The left arm of a pair of eyeglasses folds on this hinge half, which is also the nut for the hinge screw.

Datum: the pivot, which is vertical; x outward, y back, z up from mid-hinge, in mm.

- Front's half: two knuckles 0.69 thick, centred at z = 1.05 and -0.35, in a barrel of diameter 3.
- Screw: M1.4 × 0.3, 4.5 long under a head of diameter 2.5, driven from above. Tightening it must squeeze the front's knuckles and hold the arm at any angle.
- Arm's core: a nickel silver blade 4 tall and 0.9 thick, inner face at x = 3.9, starting at y = -0.5 and running back.
- Arm's plastic: moulded afterwards, from x = 2.7 to 6 and from y = -3 back; 7.6 tall.
- Spreading the arms loads the pivot with 52 N along y.
- 50,000 a year.

Friction has to come from the screw, so only the lowest of three knuckles is tapped. It is 1.4 mm thick, which gives nearly five turns of thread. The upper two are 0.7 mm thick and bored to 1.45 mm, and the screw draws them down.

The slots reach 2.5 mm from the pivot. Closing 0.02 mm of play over that length bends the top knuckle to 3 × 125,000 × 0.7 × 0.02 / (2 × 2.5²) = 420 MPa. Hard-drawn nickel silver bears about 550, so it springs back.

A neck 1.8 mm wide leads out to a leaf along the blade. At the slots' floor the neck sees 52 × 2.5 / 1.51 = 86 MPa. The leaf is 6 mm long and 1.3 mm thick, and overlaps the blade by 5 mm, enough for two spot welds. A lip across the blade's end locates it.

The section is the same all along the pivot, so drawn profile is drilled, tapped and sawn in one set-up.

CAD program (FreeCAD, mm):

```python
"""Left temple hinge."""

import FreeCAD as App
import Part
from FreeCAD import Vector

HALF_WIDTH = 72.5
PIVOT_X, PIVOT_Y = 66.5, 3
BARREL_D, KNUCKLE, NUT_KNUCKLE = 3, 0.7, 1.4
SLOT_FLOOR = 2.5
HINGE_H = 4 * KNUCKLE + NUT_KNUCKLE
KNUCKLE_Z = [HINGE_H / 2 - k * KNUCKLE for k in (1.5, 3.5)]  # the front half's two knuckles
NECK_W, LEAF_TO, LEAF_T = 1.8, 7.5, 1.3  # the temple half's leaf lies along the core's blade
SCREW_D = 1.4
SCREW_HOLE = 1.45
TEMPLE_T = 3.3
CORE_T, CORE_FROM = 0.9, 2.5  # its square end butts against a lip of the hinge
CORE_DEPTH = (TEMPLE_T - CORE_T) / 2
NECK = HALF_WIDTH - CORE_DEPTH - CORE_T - PIVOT_X  # from the pivot to the blade


def temple_hinge_body():
    """Barrel, neck, the leaf along the core's blade, and the lip across the blade's end."""
    barrel = Part.makeCylinder(BARREL_D / 2, HINGE_H, Vector(0, 0, -HINGE_H / 2))
    outline = [
        (0, -NECK_W / 2),
        (NECK - LEAF_T, -NECK_W / 2),
        (NECK - LEAF_T, -BARREL_D / 2),
        (NECK + CORE_T, -BARREL_D / 2),
        (NECK + CORE_T, CORE_FROM - PIVOT_Y),
        (NECK, CORE_FROM - PIVOT_Y),
        (NECK, LEAF_TO - PIVOT_Y),
        (NECK - LEAF_T, LEAF_TO - PIVOT_Y),
        (NECK - LEAF_T, NECK_W / 2),
        (0, NECK_W / 2),
    ]
    points = [Vector(x, y, -HINGE_H / 2) for x, y in outline]
    leaf = Part.Face(Part.makePolygon(points + points[:1])).extrude(Vector(0, 0, HINGE_H))
    return barrel.fuse(leaf).removeSplitter()


slots = [
    Part.makeBox(
        2 * SLOT_FLOOR, 2 * SLOT_FLOOR, KNUCKLE,
        Vector(-SLOT_FLOOR, -SLOT_FLOOR, z - KNUCKLE / 2),
    )
    for z in KNUCKLE_Z
]
clearance = Part.makeCylinder(
    SCREW_HOLE / 2, HINGE_H - NUT_KNUCKLE, Vector(0, 0, NUT_KNUCKLE - HINGE_H / 2)
)
# only the lowest knuckle is tapped, so the screw squeezes the other four
tapped = Part.makeCylinder(SCREW_D / 2, 2 * HINGE_H, Vector(0, 0, -HINGE_H))

result = temple_hinge_body()
for tool in slots + [clearance, tapped]:
    result = result.cut(tool)
result = result.removeSplitter()
Part.show(result)
```
